Below the door opening of a foam-insulated incubator, a sill joins the two door posts and gives the gasket its lower landing.
- Datum: x from the centre line, y back from the door frame's face, z up from the base plate's underside.
- Opening: lower edge at z 55.
- Door posts: their returns face each other at x ±321 and are 21 mm deep. The bends between face and return have an outside radius of 2 mm.
- Base plate: 3 mm thick, front edge at y 1. Slits from x ±319 to ±323, reaching y 22, are free for the sill's ends beside the posts' returns.
- An insulating strip lies against the frame's rear edge at y 21.
- Gasket: touches a band about 7 mm wide, centred at z 49, with 20 N per metre over 660 mm.
- Foam rises behind the sill and bonds to it.
- Condensate and spilt samples can run over it, and it is wiped with detergent.
- Posts and base plate are stainless 304.
- We need 200 a year.

The gasket presses with only 0.66 x 20 = 13 N, and foam backs the sheet, so 1 mm is enough. Stainless 304 stands condensate and detergent and welds to posts and base plate. The sill is laser-cut and folded.

Its face is 55 mm high and covers the base plate's front edge. The top is folded back by 21 mm to meet the insulating strip. That bend has an outside radius of 2 mm, so the face is flat up to z 53. The gasket's band ends at about 52.5 and still lies on the flat.

Each end is folded back by 21 mm too. These returns lie on those of the posts, which gives laps for spot welds, and their feet stand in the base plate's slits.

The top flange is 638 mm long, 2 mm short of the posts at each end, and the end returns stop 2 mm below the top. So the folds don't run into each other at the corners.

The bends of sill and post leave a groove 4 mm wide and 2 mm deep across the gasket's band, and folding leaves a 2 mm slot between the top flange and each post, where spills would reach the foam. So both are filled by TIG welding with filler rod and ground flush. In the slots, a 2 mm rod lies on the edges of the end returns. This is done before the insulating strip is fitted and the cabinet is foamed, as the heat would spoil both.

The part in CadQuery (millimetres):

```python
"""Sill, drawn upside down: the top flange lies on z = 0, the opening's lower edge, and z runs down to the foot at 55."""

import cadquery as cq

T = 1  # the usual folded sheet; inside radii are one thickness
WIDTH = 750
BASE_Z = 140
MID_Z = 880
JAMB, REBATE = 54, 21
OPEN_W, OPEN_H = WIDTH - 2 * JAMB, 1370
SILL_H = MID_Z - OPEN_H / 2 - BASE_Z

height = SILL_H

rail = (
    cq.Workplane("YZ", origin=(-OPEN_W / 2 + 2 * T, 0, 0))
    .polyline([(0, height), (0, 0), (REBATE, 0), (REBATE, T), (T, T), (T, height)])
    .close()
    .extrude(OPEN_W - 4 * T)
    .edges("|X").edges(">>Y[1] and >>Z[1]").fillet(T)
    .edges("|X").edges("<Y and <Z").fillet(2 * T)
)

# its ends lie on the jambs' returns; the groove and slot left at each end are filled with weld and ground flush
channel = (
    cq.Workplane("XY", origin=(0, 0, 2 * T))
    .polyline([
        (-OPEN_W / 2, REBATE),
        (-OPEN_W / 2, 0),
        (OPEN_W / 2, 0),
        (OPEN_W / 2, REBATE),
        (OPEN_W / 2 - T, REBATE),
        (OPEN_W / 2 - T, T),
        (-OPEN_W / 2 + T, T),
        (-OPEN_W / 2 + T, REBATE),
    ])
    .close()
    .extrude(height - 2 * T)
    .edges("|Z").edges(">>Y[1]").fillet(T)
    .edges("|Z").edges("<Y").fillet(2 * T)
)

result = rail.union(channel)
```
